- Holds a folded arm of a quadcopter frame during transport, and is the stop for its fold.
- It mounts on a metal lug 26 mm high and 8 mm wide with a rounded end, by an upright M4 screw. The screw's axis is the datum.
- The folded arm is a carbon tube of 35 mm. Its axis is level, square to the clip, 65.5 mm from the datum and at the lug's mid-height.
- The tube arrives from outside, moving toward the lug, and is pulled out the same way by hand.
- With the frame carried on its side, the arm and its motor pull with about 12.5 N at the clip.
- The clip must be adjustable in angle about its screw.
- Sun, mud and spray; 2,500 insertions.
- Four per frame, 8,000 a year.

A snap grip needs a material that bends again and again, so I choose unfilled PA6 and mould the clip flat, parted down its middle. The grade is black and UV-stabilised, because sun makes plain nylon brittle and the jaws would crack. The screw's two 4.5 mm holes lie across the mould's draw, so they are drilled afterwards.

Two 3.2 mm jaws wrap the tube and leave a mouth of 30.6 mm. The 35 mm tube opens each jaw by 2.2 mm over a bending length of 21 mm. The strain is 1.5 × 3.2 × 2.2 / 21² = 2.4%, which plain nylon bears and a glass-filled grade would not for long. The jaw tips flare outward to guide the tube in. I expect about 20 N of hold at the clip, against the 12.5 N needed, to be tested on moulded parts.

The root is a fork 34 mm high whose two 4 mm cheeks straddle the lug. The screw clamps them, so the clip can be aimed once and fixed.

The stalk is 12 mm thick and narrows between fork and jaws. Pockets from both sides leave a 2.4 mm web and 1.8 mm ribs, because a solid stalk would sink and cool slowly.

CAD program (CadQuery, mm):

```python
"""Clip. Stowing clip; its screw runs along y at the origin."""

import math
import cadquery as cq

HINGE_AT = 260  # pivot, along the arm from the centre
PIVOT_SIDE = 23  # pivot, beside the arm's axis
FOLD = 125.5
TUBE_D = 35
DRAFT, FINE_DRAFT = 1, 0.6
M4_CLEAR = 4.5
LUG_AT = (8, -33)
LUG_H = 26
CLIP_T, CLIP_ROOT_H, CLIP_WAIST = 12, 34, (25, 11.8)
JAW_WALL, JAW_MOUTH, JAW_TIP_ANGLE, JAW_FLARE, JAW_BLEND_ANGLE = 3.2, 30.6, 52, 2.4, 120
FORK_DEPTH, FORK_PLAY = 8, 0.04
CLIP_RIB, CLIP_WEB, CLIP_CELLS, CLIP_CELL_PITCH, CLIP_RIM = 1.8, 2.4, 4, 8.8, 2.4


def sin(angle):
    return math.sin(math.radians(angle))


def cos(angle):
    return math.cos(math.radians(angle))


CLIP_REACH = (HINGE_AT + LUG_AT[1]) * sin(FOLD) + (HINGE_AT + LUG_AT[0] - PIVOT_SIDE) * cos(FOLD) + PIVOT_SIDE

inner, outer, root = TUBE_D / 2, TUBE_D / 2 + JAW_WALL, CLIP_ROOT_H / 2


def on_jaw(radius, angle):
    return CLIP_REACH + radius * cos(angle), radius * sin(angle)


waist = cq.Edge.makeThreePointArc(
    cq.Vector(CLIP_T / 2, root), cq.Vector(*CLIP_WAIST), cq.Vector(*on_jaw(outer, JAW_BLEND_ANGLE))
)
waist_at, waist_r = waist.arcCenter(), waist.radius()


def clip_plan(z, inset):
    """Side view of the clip: a waisted stalk that runs into the round of the jaws."""
    y, r = root - inset, waist_r + inset
    x = waist_at.x - math.sqrt(r**2 - (waist_at.y - y) ** 2)
    return (
        cq.Workplane("XY", origin=(0, 0, z))
        .moveTo(-CLIP_T, -y)
        .lineTo(x, -y)
        .threePointArc((waist_at.x, r - waist_at.y), on_jaw(outer - inset, -JAW_BLEND_ANGLE))
        .threePointArc(on_jaw(outer - inset, 0), on_jaw(outer - inset, JAW_BLEND_ANGLE))
        .threePointArc((waist_at.x, waist_at.y - r), (x, y))
        .lineTo(-CLIP_T, y)
        .close()
        .val()
    )


def mouth_plan(z, inset):
    """Opening between the jaws, bounded by their flared lips."""
    mouth = math.degrees(math.asin(JAW_MOUTH / TUBE_D))
    lip, tip = on_jaw(inner, mouth), on_jaw(inner + JAW_FLARE, JAW_TIP_ANGLE)
    flare = math.degrees(math.atan2(tip[1] - lip[1], tip[0] - lip[0]))
    middle = (flare + JAW_TIP_ANGLE) / 2
    miter = inset / cos((JAW_TIP_ANGLE - flare) / 2)
    x, y = tip[0] - miter * sin(middle), tip[1] + miter * cos(middle)
    side = [
        (x - inner * cos(flare), y - inner * sin(flare)),
        (x, y),
        (x + inner * cos(JAW_TIP_ANGLE), y + inner * sin(JAW_TIP_ANGLE)),
    ]
    points = side + [(px, -py) for px, py in reversed(side)]
    return cq.Wire.makePolygon([cq.Vector(px, py, z) for px, py in points], close=True)


cast = False

# half of the clip, drafted from the middle plane
half_t = CLIP_T / 2
inset = half_t * math.tan(math.radians(FINE_DRAFT))
body = cq.Workplane(obj=cq.Solid.makeLoft([clip_plan(0, 0), clip_plan(half_t, inset)], True))
bore = cq.Solid.makeCone(inner, inner + inset, half_t, cq.Vector(CLIP_REACH, 0, 0))
mouth = cq.Solid.makeLoft([mouth_plan(0, 0), mouth_plan(half_t, inset)], True)

# cells on one side of the stalk
cells = cq.Sketch()
for k in range(CLIP_CELLS):  # the last pair runs on to the jaws
    width = CLIP_CELL_PITCH + (CLIP_RIB if k == CLIP_CELLS - 1 else -CLIP_RIB)
    x = FORK_DEPTH + CLIP_RIM + k * CLIP_CELL_PITCH + width / 2
    cells = cells.push([(x, (CLIP_ROOT_H + CLIP_RIB) / 2)]).rect(width, CLIP_ROOT_H).reset()
cells = (
    cells.push([(waist_at.x, waist_at.y)])
    .circle(waist_r + CLIP_RIM, mode="s")
    .reset()
    .push([(CLIP_REACH, 0)])
    .circle(outer, mode="s")
    .reset()
)
pockets = (
    cq.Workplane(cq.Plane((0, 0, half_t), (1, 0, 0), (0, 0, -1)))
    .placeSketch(cells)
    .extrude((CLIP_T - CLIP_WEB) / 2, taper=DRAFT)
)

fork_growth = 2 * CLIP_T * math.tan(math.radians(FINE_DRAFT))
fork = (
    cq.Workplane("XY")
    .rect(2 * FORK_DEPTH, LUG_H + FORK_PLAY)
    .workplane(offset=CLIP_T)
    .rect(2 * FORK_DEPTH + fork_growth, LUG_H + FORK_PLAY + fork_growth)
    .loft(ruled=True)
)

clip = (
    body.cut(cq.Workplane(obj=bore))
    .cut(cq.Workplane(obj=mouth))
    .cut(pockets)
    .cut(pockets.mirror("XZ"))
    .cut(fork)
    .mirror("XY", union=True)
)

# round the root about the screw
root_end = (
    cq.Workplane("XZ")
    .center(-CLIP_T, 0)
    .rect(2 * CLIP_T, 2 * CLIP_T)
    .extrude(CLIP_ROOT_H, both=True)
    .cut(cq.Workplane("XZ").circle(CLIP_T / 2).extrude(CLIP_ROOT_H, both=True))
)
clip = clip.cut(root_end)
if not cast:
    clip = clip.cut(cq.Workplane("XZ").circle(M4_CLEAR / 2).extrude(CLIP_ROOT_H, both=True))

result = clip
```
